This toothed shaft guides one jaw of a gripper and ties it to the other jaw through a pinion with module 1, 24 teeth and a width of 10, whose axis is 17 mm from the shaft's. From the shoulder at the jaw, the pinion works between 46 (closed, where a tooth gap must be centred) and 66 (open), the wipers bound the teeth to between 28.5 and 83.5, and the far wiper's outer edge reaches 106.5; the bushes have 14 mm bores, and the free end passes through a 15 mm hole in the other jaw, which lies between 92 and 113 when closed. Outward lie a washer with a 12 mm bore, a jaw 21 thick (but only 10.3 from the shoulder to the floor of its nut pocket) with a hole 12.4 x 10.2 that must keep the teeth square to the pinion, and an M10 x 1.25 nut that clamps with 10 kN; one blocked jaw puts 264 N on a tooth and up to 23 N m on the shaft at its shoulder, and 4,000 racks are needed a year.

One piece has to be both a smooth bearing shaft and a gear, so it is 420 stainless: turned, with its teeth cut and induction hardened, then ground to 13.97. It reaches 114 from the shoulder, which keeps its end 7.5 beyond the far wiper when open.

Eleven tooth gaps cover the 20 mm of travel, with spare ones at both ends. They are cut in a flat about 1 deep, which makes the teeth 7.15 wide at their tips. The 264 N then bends them with about 110 MPa at most. Flat and teeth lie between 36.8 and 75.2, inside the wipers.

An 11.9 neck with flats 10.17 apart fits the jaw's hole with 0.03 of play and stops the rack turning. The shoulder around it carries 10,000 / 26.2 = 382 MPa, so the bar is used tempered. The 23 N m would bend the relief beside that shoulder with about 170 MPa.

CAD program (CadQuery, mm):

```python
"""Rack."""

import math
import cadquery as cq

JAW_TRAVEL = 20  # each jaw
RACK_D, RACK_Y = 14, 17
RUNNING = 0.03  # comes off every shaft that runs or slides in a bush or bore
JAW_GAP = 92  # closed
JAW_T = 21
STUD_M = 10
STUD_L = 25
STUD_TIP_D, STUD_TIP_L, STUD_TIP_CHAMFER = 7.6, 1.2, 0.7
RELIEF_W, RELIEF_DEPTH = 1.5, 0.3
SHOULDER_LEAD, SHOULDER_LEAD_L = 0.3, 0.8  # starts inside the seals' lips, which cross the thread on a sleeve
KEY_D, KEY_PLAY, KEY_L = 12, 0.1, 8.5  # the rack's neck
KEY_AF, KEY_AF_PLAY, KEY_FROM = 10.2, 0.03, 1  # its two flats lie in the jaw, and keep the teeth square to the pinion
TAIL_PROUD = 1  # free ends, beyond the closed jaw
TAIL_LEAD, TAIL_LEAD_L = 0.6, 1
MODULE = 1
TEETH = 24
PRESSURE_ANGLE = 20
RACK_GAPS, RACK_GAPS_BEHIND = 11, 2
TOOTH_FLAT_L, TOOTH_FLAT_R = 34, 3  # the teeth stand in a flat, so that their tips are 7 wide
SHAFT_L = JAW_GAP + JAW_T + TAIL_PROUD
PITCH_R = MODULE * TEETH / 2
RACK_PITCH = math.pi * MODULE
FIRST_GAP = JAW_GAP / 2 - RACK_GAPS_BEHIND * RACK_PITCH
TOOTH_FLAT_X, TOOTH_FLAT_AT = RACK_Y - PITCH_R + MODULE, (JAW_GAP + JAW_TRAVEL) / 2


def turned(*corners):
    """A solid of revolution about z, from the corners (diameter, z) of its half section."""
    return (
        cq.Workplane("XZ")
        .polyline([(d / 2, z) for d, z in corners])
        .close()
        .revolve(360, (0, 0), (0, 1))
    )


def stud_tip():
    """Corners (diameter, z) of a shaft's tip, up to the thread; the shoulder is z = 0."""
    tip = -STUD_L + STUD_TIP_L
    return [(STUD_TIP_D - 2 * STUD_TIP_CHAMFER, -STUD_L), (STUD_TIP_D, -STUD_L + STUD_TIP_CHAMFER), (STUD_TIP_D, tip), (STUD_M, tip + (STUD_M - STUD_TIP_D) / 2)]


def key_neck():
    """Corners (diameter, z) of the step from the rack's stud up to its neck."""
    neck = KEY_D - KEY_PLAY
    return [(STUD_M, -KEY_L), (neck, -KEY_L + (neck - STUD_M) / 2)]


def shoulder(stud, d):
    """Corners (diameter, z) of the relief and the shoulder between a stud and its shaft."""
    relief = stud - 2 * RELIEF_DEPTH
    return [(stud, -RELIEF_W), (relief, -RELIEF_W), (relief, 0), (d - 2 * SHOULDER_LEAD, 0), (d, SHOULDER_LEAD_L)]


d, pitch_line = RACK_D - RUNNING, RACK_Y - PITCH_R
half, slope = RACK_PITCH / 4, math.tan(math.radians(PRESSURE_ANGLE))
top, root = 1.1 * MODULE, 1.25 * MODULE
rack = turned((0, -STUD_L), *stud_tip(), *key_neck(), *shoulder(KEY_D - KEY_PLAY, d), (d, SHAFT_L - TAIL_LEAD_L), (d - 2 * TAIL_LEAD, SHAFT_L), (0, SHAFT_L))

# The neck's two flats
flat_y = (KEY_AF - KEY_AF_PLAY + RACK_D) / 2
rack = rack.cut(
    cq.Workplane("XY")
    .workplane(offset=-KEY_FROM)
    .pushPoints([(0, -flat_y), (0, flat_y)])
    .rect(RACK_D, RACK_D)
    .extrude(-KEY_L)
)

# Flat and tooth gaps, facing +x
rack = rack.cut(
    cq.Workplane("XY")
    .box(RACK_D, RACK_D, TOOTH_FLAT_L + 2 * TOOTH_FLAT_R, centered=(False, True, True))
    .edges("|Y")
    .fillet(TOOTH_FLAT_R)
    .translate((TOOTH_FLAT_X, 0, TOOTH_FLAT_AT))
)
gap = (
    cq.Workplane("XZ")
    .polyline([(-root, -half + root * slope), (top, -half - top * slope), (top, half + top * slope), (-root, half - root * slope)])
    .close()
    .extrude(RACK_D / 2, both=True)
)
for k in range(RACK_GAPS):
    rack = rack.cut(gap.translate((pitch_line, 0, FIRST_GAP + k * RACK_PITCH)))

result = rack
```
